The flight electronics of a six-rotor drone need a platform that rotor vibration hardly reaches. It stands on four soft mounts, 12 mm across, with M3 threads in their tops, at (±78, ±45) mm from its centre. Each mount has a stiffness of 0.6 N/mm and is meant for 25 to 60 g.

Three units are taped on top:

- flight controller, 44 × 94 mm, 75 g, at the centre
- receiver, 26 × 47 mm, 17 g, at x = −56
- radio, 30 × 57 mm, 25 g, at x = +56

Their long sides lie along y. Receiver and radio have built-in antennas that must not be screened. The slowest rotor excitation is 46 Hz; keep the bounce below half of that. The deck is under a canopy, at −20 to 50 °C. We build 80 a year.

Mass decides this piece from both sides: too light and the deck bounces too fast, too heavy and the mounts are overloaded.

A 170 × 104 mm plate of 2 mm phenolic laminate weighs about 45 g. With 117 g of units that makes some 165 g, or 41 g a mount. Four mounts give 2,400 N/m, so the bounce is √(2,400 / 0.165) / 2π = 19 Hz, under the 23 Hz allowed. Laminate also leaves the antennas unscreened, which carbon or aluminium would not.

The plate is routed from sheet. Its corners have a 7 mm radius centred on the 3.4 mm mount holes, so each hole has the same edge all round. Two slots, 70 × 12 mm at x = ±31, take out weight where nothing is taped: they lie 3 mm from the controller and 4 mm from the radio.

The part in build123d (millimetres):

```python
"""Avionics deck."""

from build123d import *

CLEAR = {3: 3.4, 4: 4.5}
PLATE_T = 2
STANDOFF_AT = (78, 45)
DECK_SIZE = (170, 104, 7)
DECK_WINDOW = (12, 70, 31)  # width, length, x


def quarters(x, y):
    return sorted({(sx * x, sy * y) for sx in (1, -1) for sy in (1, -1)})


with BuildPart() as deck:
    with BuildSketch():
        RectangleRounded(*DECK_SIZE)
        with Locations(*quarters(DECK_WINDOW[2], 0)):
            SlotOverall(DECK_WINDOW[1], DECK_WINDOW[0], rotation=90, mode=Mode.SUBTRACT)
        with Locations(*quarters(*STANDOFF_AT)):
            Circle(CLEAR[3] / 2, mode=Mode.SUBTRACT)
    extrude(amount=PLATE_T)

result = deck.part
```
